This link joins a welding robot's shoulder and elbow, parallel axes 760 mm apart. Along the shoulder axis, z = 0 is the robot's middle plane. The shoulder reducer's 176 mm hub ends at z = 88, with twelve M12 threads on a 148 mm circle; the elbow's 134 mm hub ends at z = 57, with twelve M10 on 108 mm. Each hub has a 6 mm pin hole on its bolt circle. The neighbours' drums reach z = 81 and z = 50, and the reducers' fixed cases in them, 200 and 160 mm wide, reach z = 82 and z = 51.

A 15 mm cable harness runs from joint to joint on the outer side, safe from spatter but accessible. At the ends of travel the link's edges strike 30 mm buffers at z = 150, about 275 mm from the shoulder axis, and it carries an M8 buffer for the elbow at 572 mm. Peak loads are 2,690 N m in bending and 1,540 N m in twist; it should be light, and 1,000 are made yearly.

Twist decides the section. Every start of the waist swings the forearm sideways, so the link is a closed box from dish to dish, with the cable channel on top of it. It is sand cast in A356, with a core for the box, and machined from both sides.

The box is about 55 mm deep, with a 12 mm floor, an 8 mm deck and walls of 10 to 12 mm. Near the elbow, where it is 170 mm wide, 1,540 N m gives 1,540,000 / (2 × 7,100 × 8) = 14 MPa in the plain deck; the edges of its holes see up to about four times that. Three 44 mm holes in the deck hold the core and let its sand out.

The hubs bolt to webs of 20 and 18 mm in open dishes, so all 24 screws are reached from outside. Pilots 5 mm deep centre the hubs, and the pins only clock them.

The channel's rim is flat at z = 195 and tapped for a sheet cover; four posts guide the harness. The shoulder buffers meet the wall at the height of the deck, which backs it up.

The part in CadQuery (millimetres):

```python
"""Lower arm."""

import math
import cadquery as cq

ARM_L = 760
DRAFT = 1.5  # degrees, on all castings
STOCK = 3  # on cast faces that are machined
LEAD_IN = 0.5  # chamfer of seats and spigots
PITCH = {5: 0.8, 8: 1.25, 10: 1.5}
CLEAR = {10: 11, 12: 13.5}
DRILL_POINT, JIG_POINT = 140, 118  # carbide drills on the machines, HSS drills in the jigs
LINK_DOWEL, LINK_DOWEL_L = 6, 16  # a diamond pin clocks each reducer and each flange of the forearm
PIN_SEAT = (8.5, 1.7)
ZERO_PIN = 4  # a two-pin gauge enters a hole on each side of a joint when its axis stands at zero
BIG_HUB, BIG_HUB_CIRCLE, BIG_HUB_SCREW = 176, 148, 12  # waist and shoulder
SMALL_HUB, SMALL_HUB_CIRCLE, SMALL_HUB_SCREW = 134, 108, 10  # elbow
CYCLOID_BOLTS = 12
SHOULDER_Y = 88
ARM_OUTLINE = [(0, 0, 128), (300, -457, -400), (590, -305, -250), (ARM_L, 0, 98), (250, -1870, 2000)]  # arcs: centre and radius
ARM_PARTING, ARM_COVER_Z, ARM_RIM = 105, 195, 18
ARM_DECK_Z, ARM_DECK_T, ARM_WALL, HARNESS_Y = 150, 8, 10, 28  # the closed box under the cable channel
SHOULDER_WEB, ELBOW_WEB = 20, 18
ARM_SIDE = [(-150, 80), (135, 80, 150), (215, 95, 150), (575, 95, 120), (655, 49, 60), (880, 49), (880, 116), (745, 116, 100),
            (610, ARM_COVER_Z + STOCK, 80), (130, ARM_COVER_Z + STOCK, 80), (15, 130, 100), (-150, 130)]
ARM_FLOOR = [(-150, 111), (97, 111, 20), (140, ARM_DECK_Z, 40), (622, ARM_DECK_Z, 60), (686, 78, 14), (880, 78), (880, 230), (-150, 230)]
ARM_ROOM = [(97, 100, 7), (170, 100, 100), (215, 107, 100), (578, 107, 120), (646, 68, 30), (683, 68, 7), (618, ARM_DECK_Z - ARM_DECK_T, 50),
            (144, ARM_DECK_Z - ARM_DECK_T, 30)]
ARM_CORE_HOLES, ARM_CORE_HOLE_D = [(x, HARNESS_Y) for x in (265, 365, 465)], 44
ARM_POSTS = [(x, HARNESS_Y + y) for x in (190, 538) for y in (-27, 27)]  # guide the harness at the cover's ends
ARM_COVER_HOLES = [(165, -69), (365, -46), (570, -45), (570, 100), (365, 116), (165, 119), *ARM_POSTS]
ARM_PLATE_AT, ARM_PLATE_SLOPE, ARM_PLATE_HOLES = (607, -17, 76.6), 30, [(x, y) for x in (-12, 12) for y in (-9, 9)]
ARM_SPARE_HOLES = [(239, -24), (232, 6), (560, -26), (579, -2), (564, 34), (488, 84)]
ELBOW_Y = 57
LOOP_D = 15
WAYS = {"+Y": (0, 1, 0), "-Y": (0, -1, 0), "+Z": (0, 0, 1), "-Z": (0, 0, -1)}


def at(x=0, y=0, z=0, way="+Z"):
    """A place whose Z points that way."""
    return cq.Location(cq.Plane((x, y, z), (1, 0, 0), WAYS[way]))


def up(z):
    return cq.Location((0, 0, z))


def spots(place, points):
    return [place * cq.Location((x, y, 0)) for x, y in points]


def ring(place, circle, count, start=0):
    angles = [math.radians(start + 360 * k / count) for k in range(count)]
    return spots(place, [(circle / 2 * math.cos(a), circle / 2 * math.sin(a)) for a in angles])


def arcs(corners):
    """Centre and radius of the arc that rounds each corner (x, y, radius); a hollow corner gets a negative radius."""
    points, out = [cq.Vector(*c[:2]) for c in corners], []
    for k, corner in enumerate(corners):
        a, b = (points[k - 1] - points[k]).normalized(), (points[(k + 1) % len(points)] - points[k]).normalized()
        r = corner[2] if len(corner) > 2 else 0
        centre = points[k] + (a + b) * (r / abs(a.cross(b).z) if r else 0.0)
        out.append((centre.x, centre.y, math.copysign(r, b.cross(a).z)))
    return out


def wrap(circles, inset=0, z=0):
    """The outline that runs anticlockwise along these arcs and their common tangents."""
    circles = [(x, y, r - inset) for x, y, r in circles]
    pairs = list(zip(circles, circles[1:] + circles[:1]))
    normals = [math.atan2(b[1] - a[1], b[0] - a[0]) - math.acos((a[2] - b[2]) / math.dist(a[:2], b[:2])) for a, b in pairs]

    def on(circle, angle):
        return cq.Vector(circle[0] + circle[2] * math.cos(angle), circle[1] + circle[2] * math.sin(angle), z)

    edges = []
    for k, (a, b) in enumerate(pairs):
        if a[2]:
            swing = (normals[k] - normals[k - 1]) % math.copysign(math.tau, a[2])
            edges.append(cq.Edge.makeThreePointArc(*(on(a, normals[k - 1] + swing * f) for f in (0, 0.5, 1))))
        edges.append(cq.Edge.makeLine(on(a, normals[k]), on(b, normals[k])))
    return cq.Wire.assembleEdges(edges)


def oblong(x0, x1, y0, y1, r=0):
    return arcs([(x0, y0, r), (x1, y0, r), (x1, y1, r), (x0, y1, r)])


def prism(corners):
    """A side view, extruded over the whole width of the arm."""
    front = cq.Workplane("XZ", origin=(0, 200, 0))
    return front.add(wrap(arcs(corners)).moved(cq.Location(front.plane))).toPending().extrude(400)


def turn(profile, places):
    """Revolves corners (radius, z) about the Z of those places."""
    solid = cq.Workplane("XZ").polyline(profile).close().revolve(360, (0, 0, 0), (0, 1, 0)).val()
    return cq.Workplane().newObject([solid.moved(place) for place in places])


def disc(d, z0, z1, places):
    return turn([(0, z0), (d / 2, z0), (d / 2, z1), (0, z1)], places)


def drafted(circles, z0, z1, widest, inset=0):
    """A cast block that narrows both ways from its widest level."""
    wires = [wrap(circles, inset + abs(z - widest) * math.tan(math.radians(DRAFT)), z) for z in sorted({z0, z1, widest})]
    return cq.Workplane(obj=cq.Solid.makeLoft(wires, True))


def blend(body, radius, widest):
    """Rounds the edges where the side view met the drafted walls."""

    def met(edge):
        a, b = edge.startPoint(), edge.endPoint()
        upright = abs(b.z - a.z) > 0.99 * (b - a).Length
        level = abs(a.z - widest) < 0.01 and abs(b.z - widest) < 0.01
        return not upright and not level

    return body.edges("not |Y").filter(met).fillet(radius)


def faced(place, d, high=STOCK + 1):
    """A round face; the stock stands so high over it."""
    return disc(d, 0, high, [place])


def bored(place, d, depth):
    r = d / 2
    return turn([(0, -depth), (r, -depth), (r, -LEAD_IN), (r + LEAD_IN, 0), (r + LEAD_IN, 2), (0, 2)], [place])


def sunk(places, d, high):
    """Spot faces and counterbores, placed by their floors."""
    return disc(d, 0, high, places)


def drilled(places, d, depth, point=DRILL_POINT):
    tip = d / 2 / math.tan(math.radians(point / 2))
    return turn([(0, -depth - tip), (d / 2, -depth), (d / 2, 2), (0, 2)], places)


def stepped(places, d, depth, pilot, pilot_depth):
    """A hole that is finished to less than the full depth of its drilled hole."""
    tip = pilot / 2 / math.tan(math.radians(DRILL_POINT / 2))
    return turn([(0, -pilot_depth - tip), (pilot / 2, -pilot_depth), (pilot / 2, -depth), (d / 2, -depth), (d / 2, 2), (0, 2)], places)


def reamed(places, d, depth):
    return stepped(places, d, depth, d - 0.2, depth + 1)


def tapped(places, d, depth):
    return stepped(places, d, depth, d - PITCH[d], depth + 2 * PITCH[d])


def machine(body, features):
    return body.cut(cq.Workplane().newObject([tool for f in features for tool in f.vals()]), clean=False)


SHOULDER_HUB, ELBOW_HUB = at(z=SHOULDER_Y, way="-Z"), at(ARM_L, 0, ELBOW_Y, "-Z")
ARM_BUFFER = at(572, -52, 148, "-Y")  # the elbow housing meets it 5 degrees past its travel
ARM_CLIPS = [at(x, HARNESS_Y - LOOP_D / 2 - 9, ARM_DECK_Z) for x in (215, 513)]
ARM_EARTH = at(315, 80, ARM_DECK_Z)


def lower_arm_skin():
    """A beam with a dish at each end and a cable channel along its back."""
    channel = drafted(ARM_OUTLINE, 60, 210, 210, inset=ARM_RIM - 1).intersect(prism(ARM_FLOOR))
    channel = blend(channel, 6, 210)
    skin = drafted(ARM_OUTLINE, 40, 210, ARM_PARTING).intersect(prism(ARM_SIDE))
    skin = blend(skin, 8, ARM_PARTING)
    pad = (  # pad of the buffer
        drafted(oblong(549, 595, -59, -45, 4), 100, 172, ARM_PARTING)
        .faces("<Z").edges().fillet(2)
        .faces(">Z").edges().fillet(2)
    )
    seats = turn([(0, -2), (11, -2), (10, 2), (0, 2)], [*ARM_CLIPS, ARM_EARTH])
    foot = ARM_DECK_Z - ARM_COVER_Z - 2
    posts = turn([(0, foot), (8.5, foot), (7, STOCK), (0, STOCK)], spots(up(ARM_COVER_Z), ARM_POSTS))
    return skin.union(pad).cut(channel).union(seats).union(posts)


def lower_arm_room():
    """The beam is a closed box from dish to dish, as the forearm twists it at every move of the waist."""
    room = drafted(ARM_OUTLINE, 40, 210, 210, inset=ARM_WALL - 1).intersect(prism(ARM_ROOM))
    return (
        blend(room, 5, 210)
        .cut(disc(18, -17, 0, [*ARM_CLIPS, ARM_EARTH]))
        .union(disc(ARM_CORE_HOLE_D, -ARM_DECK_T - 1, 1, spots(up(ARM_DECK_Z), ARM_CORE_HOLES)))
    )


SHOULDER_DISH, ELBOW_DISH = up(SHOULDER_Y + SHOULDER_WEB), at(ARM_L, 0, ELBOW_Y + ELBOW_WEB)
HUB_DOWELS = [SHOULDER_HUB * cq.Location((BIG_HUB_CIRCLE / 2, 0, 0)), ELBOW_HUB * cq.Location((SMALL_HUB_CIRCLE / 2, 0, 0))]
ACCESSORIES = [at(x, y, 96, "-Z") for x, y in ARM_SPARE_HOLES]

cover_face = (
    cq.Workplane("XY", origin=(370, 25, ARM_COVER_Z))
    .rect(560, 270)
    .extrude(STOCK + 1)
    .edges("|Z")
    .fillet(40)
)
LOWER_ARM_FEATURES = [
    # bolt faces and hub bolts
    faced(SHOULDER_DISH, 176),
    faced(ELBOW_DISH, 132),
    drilled(ring(SHOULDER_DISH, BIG_HUB_CIRCLE, CYCLOID_BOLTS, 15), CLEAR[BIG_HUB_SCREW], SHOULDER_WEB + 1),
    drilled(ring(ELBOW_DISH, SMALL_HUB_CIRCLE, CYCLOID_BOLTS, 15), CLEAR[SMALL_HUB_SCREW], ELBOW_WEB + 1),
    # clip and earth seats, earth screw, cover and clip screws
    sunk([*ARM_CLIPS, ARM_EARTH], 24, 3),
    tapped([ARM_EARTH], 5, 11),
    tapped(spots(up(ARM_COVER_Z), ARM_COVER_HOLES) + ARM_CLIPS, 5, 12),
    # rims and hub pilots
    faced(SHOULDER_HUB * up(5), 340),
    bored(SHOULDER_HUB * up(5), BIG_HUB, 5),
    faced(ELBOW_HUB * up(5), 310),
    bored(ELBOW_HUB * up(5), SMALL_HUB, 5),
    # grease plugs
    tapped([SHOULDER_HUB, ELBOW_HUB], 10, SHOULDER_WEB),
    # pin collar seats and dowel holes
    sunk([p * up(-PIN_SEAT[1]) for p in HUB_DOWELS], PIN_SEAT[0], PIN_SEAT[1] + 0.5),
    reamed(HUB_DOWELS, LINK_DOWEL, LINK_DOWEL_L / 2 + 0.5),
    # buffer seat and stud
    sunk([ARM_BUFFER], 34, 8),
    tapped([ARM_BUFFER], 8, 13),
    # accessory seats and holes
    sunk(ACCESSORIES, 12, 12),
    tapped(ACCESSORIES, 8, 18),
]

ARM_PLATE = (
    at(*ARM_PLATE_AT)
    * cq.Location((0, 0, 0), (0, 1, 0), ARM_PLATE_SLOPE)
    * cq.Location((0, 0, 0), (1, 0, 0), 180)
)
ARM_JIG_HOLES = [
    # zero holes, reamed to their floors
    drilled([at(0, -ARM_OUTLINE[0][2], 100, "-Y"), at(ARM_L, ARM_OUTLINE[3][2] - 0.5, 70, "+Y")], ZERO_PIN, 5, JIG_POINT),
    # rivet holes for a data plate
    drilled(spots(ARM_PLATE, ARM_PLATE_HOLES), 2.5, 5, JIG_POINT),
]

arm = lower_arm_skin().cut(lower_arm_room())
arm = arm.cut(cover_face, clean=False)
arm = machine(arm, LOWER_ARM_FEATURES)
arm = machine(arm, ARM_JIG_HOLES)

result = arm
```
